A pool submarine changes its weight with a piston that draws in about 40 ml of water. You are designing the cylinder, closed at the rear; one a year.

Distances run forward from the closed end's outer face:
- Rear frame: from 0 to 2 mm, with a 31.9 mm hole to centre the cylinder.
- Front cover: its flange starts at 84 mm and a 29.9 mm spigot enters the bore back to 82 mm. Frames and cover clamp the cylinder lengthwise.
- Piston: 29.7 mm across, 13 mm long, with an O-ring of 2 mm cord on a 26.5 mm groove. It works over 60 mm, with 1.5 mm to spare at each end.
- Hose fitting: pressed into the closed end, 8 mm to starboard and 7.5 mm above the axis. Its seat is 5 mm across and 5.5 mm long. Its O-ring, 5 × 1 mm, needs a room 6.6 mm across and 2 mm deep.

Weights slide underneath, 17.4 mm from the axis. A jammed piston can press with 180 N. Pool water inside, dry air outside.

The cylinder is bored from solid PVC rod, so head and wall are one piece with no joint to leak. PVC doesn't mind pool water.

A bore of 30 mm gives the piston's O-ring 1.75 mm for its 2 mm cord, a squeeze of 12 %. Over 60 mm it holds 42 ml. The head is 6 mm thick, enough for the fitting's 5.5 mm seat. Length then adds up: 6 + 63 + 13 = 82 mm, where the cover's spigot stops the piston. The mouth opens by 0.7 mm a side over its last 2 mm, to let the O-ring in.

The outside is 34 mm, a 2 mm wall that clears the weights by 0.4 mm. A jammed piston makes 180/707 = 0.25 MPa, and the wall sees 0.25 × 30/4 = 1.9 MPa. At the rear a 31.8 mm step, 2 mm long, centres in the frame.

The port is off centre, so it is made on the mill: a 5 mm hole and its O-ring room, opened to 7.3 mm at the mouth as a lead-in.

The model, in build123d:

```python
"""Tank cylinder, standing on its closed end: z runs forward from that end's outer face, x to port and y up.

TANK_X, TANK_RIB_X, TANK_Z, HOSE_Y and TANK_PORT_Z are places in the boat, where x runs forward, y to port and z up.
"""

import math
from collections import namedtuple
from build123d import *

EDGE = 0.3  # chamfer on turned edges
BARB_SEAT = 5
SMALL_CORD = 1
CORD_SQUEEZED, CORD_ROOM = 0.8, 1.4  # depth and width of an O-ring's room, in cords
CORD_LEAD_IN, CORD_LEAD_ANGLE = 0.35, 30  # in cords: the room's mouth is wider than the ring on its fitting
CORD_COLLAR = 0.6
RIB_T = 2
TANK_Z = 4
TANK_X, TANK_RIB_X = 285, 371
TANK_D = 34
TANK_BORE = 30
TANK_HEAD = 6
TANK_SPIGOT = 31.8
COVER_FLANGE_T = 2
TANK_L = TANK_RIB_X - COVER_FLANGE_T - TANK_X
HOSE_Y = -8
TANK_PORT_Z = 11.5


def stepped(z, *steps, bore=False, edge=EDGE):
    """(radius, z) corners of a stepped shaft or bore from its (diameter, length) steps, with the outer edges chamfered."""
    away, points = (1 if bore else -1), []
    for k, (d, length) in enumerate(steps):
        ends = []
        for other in (k - 1, k + 1):
            rise = (steps[other][0] - d) / 2 * away if 0 <= other < len(steps) else 2 * edge
            ends.append(min(edge, rise / 2) if rise > 0 else 0)
        start = [(d / 2 + away * ends[0], z), (d / 2, z + ends[0])] if ends[0] else [(d / 2, z)]
        z += length
        points += start + ([(d / 2, z - ends[1]), (d / 2 + away * ends[1], z)] if ends[1] else [(d / 2, z)])
    return points


def half_section(outside, inside=None):
    """The half section of a turned piece, on Plane.XZ. A point with a third number is reached by a convex arc of that radius."""
    inside = inside or [(0, outside[0][1]), (0, outside[-1][1])]
    points = [*outside, *reversed(inside), outside[0][:2]]
    with BuildSketch(Plane.XZ) as section:
        with BuildLine():
            for a, b in zip(points, points[1:]):
                if len(b) == 3:
                    RadiusArc(a[:2], b[:2], -b[2])
                elif math.dist(a[:2], b) > 1e-6:
                    Line(a[:2], b)
        make_face()
    return section.sketch


Room = namedtuple("Room", "d depth mouth lead collar")


def cord_room(seat_d, cord):
    """The counterbore that holds an O-ring round a pressed fitting: its mouth and the length of its lead-in, and the length of the fitting's collar."""
    d, lead_in = seat_d + 2 * CORD_SQUEEZED * cord, CORD_LEAD_IN * cord
    return Room(d, (CORD_COLLAR + CORD_ROOM) * cord, d + 2 * lead_in, lead_in / math.tan(math.radians(CORD_LEAD_ANGLE)), CORD_COLLAR * cord)


BARB_ROOM = cord_room(BARB_SEAT, SMALL_CORD)
TANK_OUTSIDE = stepped(0, (TANK_SPIGOT, RIB_T), (TANK_D, TANK_L - RIB_T))
TANK_INSIDE = [(0, 0), (0, TANK_HEAD), (TANK_BORE / 2, TANK_HEAD), (TANK_BORE / 2, TANK_L - 2), (TANK_BORE / 2 + 0.7, TANK_L)]
TANK_PORT = (HOSE_Y, TANK_PORT_Z - TANK_Z)

with BuildPart() as cylinder:
    revolve(half_section(TANK_OUTSIDE, TANK_INSIDE), Axis.Z)
    with Locations(Plane((*TANK_PORT, 0), z_dir=(0, 0, -1))):
        Hole(BARB_SEAT / 2, TANK_HEAD + 1)
        CounterSinkHole(BARB_ROOM.d / 2, BARB_ROOM.mouth / 2, BARB_ROOM.depth, 2 * CORD_LEAD_ANGLE)

result = cylinder.part
```
